Design the frame that holds a motor's rubber lead grommet down on its housing. The grommet must not pull out when someone tugs the leads, and its flange must be squeezed by 0.2 mm to keep splashed water out.

The housing's flat seat is z = 0; x runs along the row of leads and the origin is the grommet's centre. The flange lies on the seat: 35.2 × 9.2 mm with round ends, 1.2 mm thick. Above it the grommet is a block of 33 × 7 mm with 2.7 mm corners. The housing has four M1.6 threads, 4 mm deep, at x = ±18.8, y = ±4.1. The seat is 43 mm long and ends at y = -6.2 and y = 7.8. A notch for the leads, 31 mm long, runs in from the edge at y = -6.2 to y = 2.2; the grommet's rubber plug fills it up to the seat, and there the flange lies on rubber.

It works outdoors from -10 °C, on a housing at up to 80 °C. Quantity: 10,000 a year.

The squeeze is built into the shape: a recess in the underside is 1.0 mm deep over a 1.2 mm flange, so the frame meets the metal seat beside the notch when the rubber is pressed by 0.2 mm. The screws cannot overdo it.

Glass-filled PA6 does not rust and moulds in one shot, but it is too soft to press evenly between screws 37.6 mm apart. At the full squeeze the flange pushes each long side up with about 0.6 N/mm (1 mm of rubber at 0.6 MPa). Over 33 mm, with a second moment of area of 2.35 mm⁴ and 5,000 MPa, that load would bow the side by 0.16 mm with its ends held rigid, and by more as they tilt, so much of the 0.2 mm squeeze is lost at mid-length. Before it is made, the material must change to die-cast aluminium, in the same shape, with the window and the screw holes cut after casting, as their walls have no draft: at 71,000 MPa the side bows by 0.01 mm, or 0.06 mm if its ends tilt freely. The frame is 41.6 × 11.2 mm, inside the seat's edges, and 2.6 mm thick. Its 33.2 × 7.2 mm window passes the block with 0.1 mm all round and has a rim 0.4 mm high.

The corners are lowered to 1.7 mm, so low screw heads 0.85 mm high lie just below the top face. M1.6 × 5 screws then reach 3.3 mm into the housing. Their holes are 1.8 mm.

CAD program (FreeCAD, mm):

```python
"""Grommet retainer."""

import math

import FreeCAD as App
import Part
from FreeCAD import Vector

RETAINER_LENGTH, RETAINER_WIDTH, RETAINER_THICK, RETAINER_EAR = 41.6, 11.2, 2.6, 1.7
RETAINER_THREAD = 1.6
RETAINER_SCREW_AT = (18.8, 4.1)
GROMMET_LENGTH = 33
GROMMET_WIDTH = 7
GROMMET_CORNER = 2.7
GROMMET_FLANGE, GROMMET_BRIM, GROMMET_SQUEEZE = 1.2, 1.1, 0.2


def mirrored(x, y):
    return [(x, y), (-x, y), (-x, -y), (x, -y)]


def rounded_rectangle(length, width, radius, z=0.0):
    a, b = length / 2, width / 2
    c, d = a - radius, b - radius
    m = radius * math.sqrt(0.5)
    return Part.Wire([
        Part.LineSegment(Vector(-c, -b, z), Vector(c, -b, z)).toShape(),
        Part.Arc(Vector(c, -b, z), Vector(c + m, -d - m, z), Vector(a, -d, z)).toShape(),
        Part.LineSegment(Vector(a, -d, z), Vector(a, d, z)).toShape(),
        Part.Arc(Vector(a, d, z), Vector(c + m, d + m, z), Vector(c, b, z)).toShape(),
        Part.LineSegment(Vector(c, b, z), Vector(-c, b, z)).toShape(),
        Part.Arc(Vector(-c, b, z), Vector(-c - m, d + m, z), Vector(-a, d, z)).toShape(),
        Part.LineSegment(Vector(-a, d, z), Vector(-a, -d, z)).toShape(),
        Part.Arc(Vector(-a, -d, z), Vector(-c - m, -d - m, z), Vector(-c, -b, z)).toShape(),
    ])


def slot(length, width, z=0.0):
    a, r = length / 2, width / 2
    c = a - r
    return Part.Wire([
        Part.LineSegment(Vector(-c, -r, z), Vector(c, -r, z)).toShape(),
        Part.Arc(Vector(c, -r, z), Vector(a, 0, z), Vector(c, r, z)).toShape(),
        Part.LineSegment(Vector(c, r, z), Vector(-c, r, z)).toShape(),
        Part.Arc(Vector(-c, r, z), Vector(-a, 0, z), Vector(-c, -r, z)).toShape(),
    ])


def grommet_outline(growth=0.0, z=0.0):
    return rounded_rectangle(GROMMET_LENGTH + 2 * growth, GROMMET_WIDTH + 2 * growth, GROMMET_CORNER + growth, z)


x, y = RETAINER_SCREW_AT

draft = RETAINER_THICK * math.tan(math.radians(1))
retainer = Part.makeLoft([
    rounded_rectangle(RETAINER_LENGTH, RETAINER_WIDTH, 1),
    rounded_rectangle(RETAINER_LENGTH - 2 * draft, RETAINER_WIDTH - 2 * draft, 1 - draft, RETAINER_THICK),
], True, True)

# the screw heads lie in the corners
corner = Part.Face(rounded_rectangle(7.6, 7.6, 1.8, RETAINER_EAR)).extrude(Vector(0, 0, RETAINER_THICK))
retainer = retainer.cut([corner.translated(Vector(px, py, 0)) for px, py in mirrored(x + 2, y + 2)])

# rim round the window
draft = 0.4 * math.tan(math.radians(10))
rim = Part.makeLoft([
    grommet_outline(1, RETAINER_THICK),
    grommet_outline(1 - draft, RETAINER_THICK + 0.4),
], True, True)
retainer = retainer.fuse(rim).removeSplitter()

openings = [Part.Face(grommet_outline(0.1)).extrude(Vector(0, 0, 2 * RETAINER_THICK))]
for px in (-RETAINER_LENGTH / 2, RETAINER_LENGTH / 2):
    openings.append(Part.makeCylinder(1.2, 2 * RETAINER_THICK, Vector(px, 0, 0)))
for px, py in mirrored(x, y):
    openings.append(Part.makeCylinder(RETAINER_THREAD / 2 + 0.1, 2 * RETAINER_THICK, Vector(px, py, 0)))
retainer = retainer.cut(openings)

# room for the grommet's flange
length = GROMMET_LENGTH + 2 * GROMMET_BRIM + 0.4
width = GROMMET_WIDTH + 2 * GROMMET_BRIM + 0.4
depth = GROMMET_FLANGE - GROMMET_SQUEEZE
draft = depth * math.tan(math.radians(2))
flange_room = Part.makeLoft([
    slot(length, width),
    slot(length - 2 * draft, width - 2 * draft, depth),
], True, True)
retainer = retainer.cut(flange_room).removeSplitter()

result = retainer
Part.show(result)
```
